This hook snaps round the inner edge of a rack post and holds a rail's end there. Datum: x back from the rail's end plate face, y inward from the rail's outer face, z from mid-height; mm.

- Pivot: upright 4 pin at x 11, y 12; 14° of opening swing.
- Post: edge at y 16.05, 1.5 to 3 thick. Its back lies at x 0, or at x −3.25 if it has round holes.
- End plate's edge, y 15.3, x 0 to 1.2, is the rest.
- Window in the rail's outer face: x 10 to 24.5, 21.5 high.
- An ear 16.6 high must reach the post at mid-height.
- Thumb lever: flat, at y −1.8, on two 2.5 rivets at x 19, z ±3.9.
- A spring leg pushes at x 14.3, near y −1.
- It must close by itself as the rail is pushed on.
- Pull 200 N; 100,000 a year.

The ear needs the middle, so the hook is a channel 21 mm high with a claw above and a claw below. Its base passes through the window and carries the lever.

Each claw has two barbs, at x −3.7 for a post on the end plate and x −7 for one standing 3.25 further out. They overlap the post's edge by about 1.4 and 1.1 mm. Ramps of 45° and then 30° push the claws aside as the rail goes on. The barbs bear inboard of the pin, so a pull closes them.

The outer barb is the hard case: 100 N a claw, 3.85 mm from the middle of a 1.5 × 2.8 shank, gives 196 MPa in bending and 24 in tension. So I choose 1.5 mm S355, which yields at 355. If one claw took everything it would see 440 and keep a slight bend, but still hold: 200 × 3.85 = 770 N mm, against 355 × 1.5 × 2.8² / 4 = 1044 when fully plastic.

It is stamped in a progressive die, tumbled and zinc plated.

The model, in CadQuery:

```python
"""Latch hook. A channel on the pin. Its two claws reach round the post's edge, each with a barb for either kind of post."""

from math import cos, radians, sin, tan
import cadquery as cq

T = 1.2  # the rail's sheet; the hook's own is HOOK_T
R = 1.2  # inside radius of the rail's bends; the hook's is HOOK_T too
BEND = R + T
CORNER = 0.8  # of punched outlines
PLAY = 0.25  # a side, between pieces that slide
RIVET_HOLE = 2.6
RACK_HOLES = 465.1
RACK_OPENING = 450
PEG_Y = 8.5
POST_EDGE = PEG_Y + (RACK_HOLES - RACK_OPENING) / 2
FLOAT = 1
PLATE_DEPTH = POST_EDGE + PLAY - FLOAT
PIVOT_X, PIVOT_Y = PIVOT = (11, 12)
PIN_HOLE = 4.2
BOSS = 4.5  # radius of the metal round the pin
WIRE = 1
COIL_R = 2.8
SWING = 14  # until the lever's nose meets the head
LEVER_GAP = (PIVOT_X - BEND) * sin(radians(SWING)) - (PIVOT_Y - BEND) * (1 - cos(radians(SWING)))
LATCH_RIVETS = [(19, -3.9), (19, 3.9)]
HOOK_T, HOOK_HALF = 1.5, 10.5
BASE_START = PIVOT_X + COIL_R + WIRE / 2
BASE_END = 23.7
THROAT, SHANK = 15.7, 2.8  # where a claw passes the post's edge
SQUARE_BARB, ROUND_BARB, UNDERCUT = (-3.7, 14.2), (-7, 12.6), 0.3  # crests; a pull turns them shut
HOOK_RAMP = [(-7.6, 12.6), (-10, 14), (-12.4, 16.4)]  # 30 degrees, then 45


def both_sides(half):
    """An outline that is symmetric about mid-height, from its upper half."""
    return half + [(p[0], -p[1], *p[2:]) for p in reversed(half)]


def rounded(workplane, points):
    """Draws an outline with round corners on the workplane; a third number is a corner's own radius."""
    corners, arcs = [cq.Vector(*p[:2]) for p in points], []
    for i, point in enumerate(points):
        corner, radius = corners[i], point[2] if len(point) > 2 else CORNER
        back, on = ((corners[j % len(points)] - corner).normalized() for j in (i - 1, i + 1))
        half_angle = back.getAngle(on) / 2
        reach = radius / tan(half_angle)
        middle = corner + (back + on).normalized() * (radius / sin(half_angle) - radius)
        arcs.append((radius, corner + back * reach, middle, corner + on * reach))
    outline = workplane.moveTo(arcs[-1][3].x, arcs[-1][3].y)
    for radius, start, middle, end in arcs:
        outline = outline.lineTo(start.x, start.y)
        if radius:
            outline = outline.threePointArc((middle.x, middle.y), (end.x, end.y))
    return outline.close()


back = THROAT + SHANK
(near, near_y), (far, far_y), (tip, tip_y) = SQUARE_BARB, ROUND_BARB, HOOK_RAMP[-1]

# The channel, full length
outside = both_sides([(back, HOOK_HALF, 0), (-LEVER_GAP, HOOK_HALF, 2 * HOOK_T)])
inside = both_sides([(back, HOOK_HALF - HOOK_T, 0), (HOOK_T - LEVER_GAP, HOOK_HALF - HOOK_T, HOOK_T)])
channel = rounded(cq.Workplane("YZ", origin=(tip, 0, 0)), outside + inside[::-1]).extrude(BASE_END - tip)

# Its outline from the side
body = [(PIVOT_X - BOSS, PIVOT_Y - BOSS, 3), (BASE_START, 3, 2), (BASE_START, -LEVER_GAP, 0), (BASE_END, -LEVER_GAP, 0),
        (BASE_END, 3, 2), (PIVOT_X + BOSS, PIVOT_Y + BOSS, 3), (T, back, 3), (near, back, 3)]
ramp = [(tip, tip_y + CORNER, 0.4), (tip, tip_y, 0.4), (*HOOK_RAMP[1], 3), HOOK_RAMP[0]]
barbs = [(far, far_y, 0.2), (far - UNDERCUT, near_y - UNDERCUT, 0.3), (near, near_y, 0.2), (near, THROAT, 0.3)]
seat = [(0, THROAT), (2 * T, 2 * PLATE_DEPTH - THROAT, 2)]  # lies on the end plate's edge
profile = (
    rounded(cq.Workplane("XY"), body + ramp + barbs + seat)
    .moveTo(*PIVOT)
    .circle(PIN_HOLE / 2)
    .extrude(HOOK_HALF, both=True)
)

rivet_holes = (
    cq.Workplane("XZ", origin=(0, -LEVER_GAP, 0))
    .pushPoints(LATCH_RIVETS)
    .circle(RIVET_HOLE / 2)
    .extrude(-HOOK_T)
)

result = channel.intersect(profile).cut(rivet_holes)
```
